- Holds one end of a T5 toothed belt down on a carriage plate. Datum: the plate's top face, at its edge, on the belt's middle; x runs inward over the plate.
- Belt: 10 mm wide, with a back 1 mm thick. Its teeth point down into grooves in the plate at x = 0, 5, 10, 15 and 20 mm.
- The plate, 10 mm thick, has two M4 threads right through at x = 12, y = ±10 mm.
- Another part stands on the plate 16 mm from the belt's middle, on one side. On the other side the plate ends at 16 mm, and its corner there is rounded to a radius of 4 mm. Nothing may overhang the plate's edge.
- Pull along the belt: up to 75 N, with reversals.
- It is opened whenever the belt is changed.
- 100 a year.

The grooves in the plate take the pull, so this piece only has to keep the teeth from climbing out. It covers four whole grooves and the one at the edge; 75 N over four teeth is 19 N each.

A small block milled from 6061 is enough: 24 mm along the belt, 28 mm across and 5 mm thick. It starts flush with the plate's edge and stays 2 mm clear of the neighbouring part. A square corner would jut 0.5 mm past the plate's rounded one, so its four upright corners are bevelled by 2 mm, which keeps it within the plate whichever way round it is fitted.

Underneath runs a groove 10.5 mm wide and 0.8 mm deep. The belt's back is 1 mm thick, so tightening the screws squeezes it by 0.2 mm before the block's feet meet the plate. The belt is held firmly but can't be crushed, however hard the screws are turned. The groove also keeps the belt in line, with 0.25 mm at each side. Two 4.5 mm holes take M4 screws, whose 7 mm heads just fit within the width.

The model, in OpenSCAD:

```openscad
// Belt clamp. The origin is the middle of its underside, 12 mm inward from the brief's datum.

$fn = 96;

SIDES = [-1, 1];
CLEAR_4 = 4.5;
GRIP = [24, 28, 5];
GRIP_HOLES = 20;
GRIP_GROOVE = [10.5, 0.8];
GRIP_BEVEL = 2;  // keeps it within the plate's rounded corner
eps = 0.01;

// Plain through holes, one at each place.
module holes(places, d, depth) {
    for (p = places)
        translate([p[0], p[1], -eps])
            cylinder(d = d, h = depth + 2 * eps);
}

module bevelled_plate(size, bevel) {
    linear_extrude(size[2])
        offset(delta = bevel, chamfer = true)
            square([size[0] - 2 * bevel, size[1] - 2 * bevel], center = true);
}

module clamp() {
    difference() {
        // Each corner is cut back by the bevel along both sides.
        linear_extrude(GRIP[2])
            hull() {
                square([GRIP[0] - 2 * GRIP_BEVEL, GRIP[1]], center = true);
                square([GRIP[0], GRIP[1] - 2 * GRIP_BEVEL], center = true);
            }
        translate([-GRIP[0] / 2 - eps, -GRIP_GROOVE[0] / 2, -eps])
            cube([GRIP[0] + 2 * eps, GRIP_GROOVE[0], GRIP_GROOVE[1] + eps]);
        holes([for (s = SIDES) [0, s * GRIP_HOLES / 2]], CLEAR_4, GRIP[2]);
    }
}

clamp();
```
